We need the motor mount for the nose of a hand-launched aircraft, 300 a year.

Datum: where the motor's axis meets the wing's upright front face. The axis points 12° down. Distances run forward along it.

- Behind: a nylon plug, 21.7 mm across, reaches to 19.5 mm, with M2 inserts underneath at 8 and 16 mm. The fairing there is 25 mm across.
- Ahead: a sleeve, 25 mm across, seats at 35 mm on a male M23 x 0.5 thread up to 6 mm long. The face in it starts at 49 mm.
- Motor: 18 mm across, 24 mm long, on a 7 mm pilot and three M2 screws on a 12 mm circle. Three 1.5 mm leads go aft, and cooling air must follow them.

Thrust is 2.8 N and torque 0.028 N m. At full throttle the motor loses about 11 W. A nose-first landing puts 86 N on the front. It rains.

Eleven watts have to leave a small nose, so the mount is aluminium with its outside in the slipstream, and the motor is screwed to a web that is one piece with it.

The web is 2.5 mm thick with its front at 24 mm. The motor then ends at 48 mm, 1 mm short of the face. Three windows leave 4.2 mm arms between them and pass air and leads. The bore is 21 mm round the motor, 1.5 mm clear of the bell, and 22 mm behind for the plug.

The outside is 25 mm, flush with fairing and sleeve. The rear is cut at 12° to lie against the wing. Two countersunk holes underneath take M2 screws into the plug.

The landing load is mild: 86 N x 50 mm over 614 mm³ is 7 MPa at the seam.

Being round, it is turned from bar, bored from both ends and threaded; windows and holes are milled. Paint keeps the rain off the outside. Bores, web and thread stay bare for their fits; the cooling air brings rain in there, which bare 6061-T6 stands.

The part in CadQuery (millimetres):

```python
"""Nose tube, drawn with the motor's axis upright: z runs forward from the datum, and -y is underneath. Its rear end is cut aslant, to lie against the wing. The cooling air and the motor's leads pass the windows of its web; the leads' crimped contacts click into their electrical connector afterwards."""

import math
import cadquery as cq

LEAD_CHAMFER = 0.4
PLAY = 0.05
M2_CLEAR, M2_SINK = 2.2, 4.5  # hole and countersink for ISO 10642 M2
DROOP = 12
TUBE_D, TUBE_L, TUBE_BORE = 25, 35, 22
LAP = 6
LAP_D = 23
NOSE_SCREWS = (8, 16)
NOSE_HEAD_R = 12.3
MOTOR_BORE = 21
WEB_Z, WEB_T, WEB_ARM, WINDOW_R, WINDOW_ROUND = 24, 2.5, 4.2, (4.5, 10.2), 2
MOTOR_R, MOTOR_PILOT = 6, 7  # three M2 screws on a circle of 12 round the motor's spigot
MOTOR_SCREWS = 3
NOSE_HOLES = [(0, z) for z in NOSE_SCREWS]


def window_path():
    """The centres of the rounds in a window of the motor's web, which opens toward +y."""
    radii = (WINDOW_R[0] + WINDOW_ROUND, WINDOW_R[1] - WINDOW_ROUND)
    angles = [math.radians(30) + math.asin((WEB_ARM / 2 + WINDOW_ROUND) / r) for r in radii]
    inner, outer = ((r * math.cos(t), r * math.sin(t)) for r, t in zip(radii, angles))
    return radii, [inner, outer, (-outer[0], outer[1]), (-inner[0], inner[1])]


(inner, outer), (a, b, c, d) = window_path()
window = (
    cq.Workplane("XY", origin=(0, 0, WEB_Z))
    .moveTo(*a)
    .lineTo(*b)
    .threePointArc((0, outer), c)
    .lineTo(*d)
    .threePointArc((0, inner), a)
    .close()
    .offset2D(WINDOW_ROUND)
    .extrude(-WEB_T)
)

tube = (
    cq.Workplane("XY")
    .circle(TUBE_D / 2)
    .extrude(TUBE_L, both=True)
    .union(cq.Workplane("XY").circle(LAP_D / 2).extrude(TUBE_L + LAP))
    .faces(">Z")
    .edges()
    .chamfer(LEAD_CHAMFER)
)
behind_wing_face = (
    cq.Workplane("XY")
    .transformed(rotate=(-DROOP, 0, 0))
    .rect(2 * TUBE_D, 2 * TUBE_D)
    .extrude(-2 * TUBE_L)
)
tube = tube.cut(behind_wing_face)

# bores on either side of the web, then the motor's holes through it
tube = (
    tube.cut(cq.Workplane("XY", origin=(0, 0, WEB_Z - WEB_T)).circle(TUBE_BORE / 2).extrude(-TUBE_L))
    .cut(cq.Workplane("XY", origin=(0, 0, WEB_Z)).circle(MOTOR_BORE / 2).extrude(TUBE_L))
    .cut(cq.Workplane("XY", origin=(0, 0, WEB_Z)).circle((MOTOR_PILOT + 2 * PLAY) / 2).extrude(-WEB_T))
    .cut(
        cq.Workplane("XY", origin=(0, 0, WEB_Z))
        .polarArray(MOTOR_R, 30, 360, MOTOR_SCREWS)
        .circle(M2_CLEAR / 2)
        .extrude(-WEB_T)
    )
)
for k in range(MOTOR_SCREWS):
    tube = tube.cut(window.rotate((0, 0, 0), (0, 0, 1), 360 / MOTOR_SCREWS * k))

# the nose screws' heads sit just below the tube's skin, which is cleared above them
tube = (
    tube.copyWorkplane(cq.Workplane("XZ", origin=(0, -NOSE_HEAD_R, 0)))
    .pushPoints(NOSE_HOLES)
    .circle(M2_SINK / 2)
    .cutBlind(2)
    .pushPoints(NOSE_HOLES)
    .cskHole(M2_CLEAR, M2_SINK, 90, depth=2)
)

result = tube
```
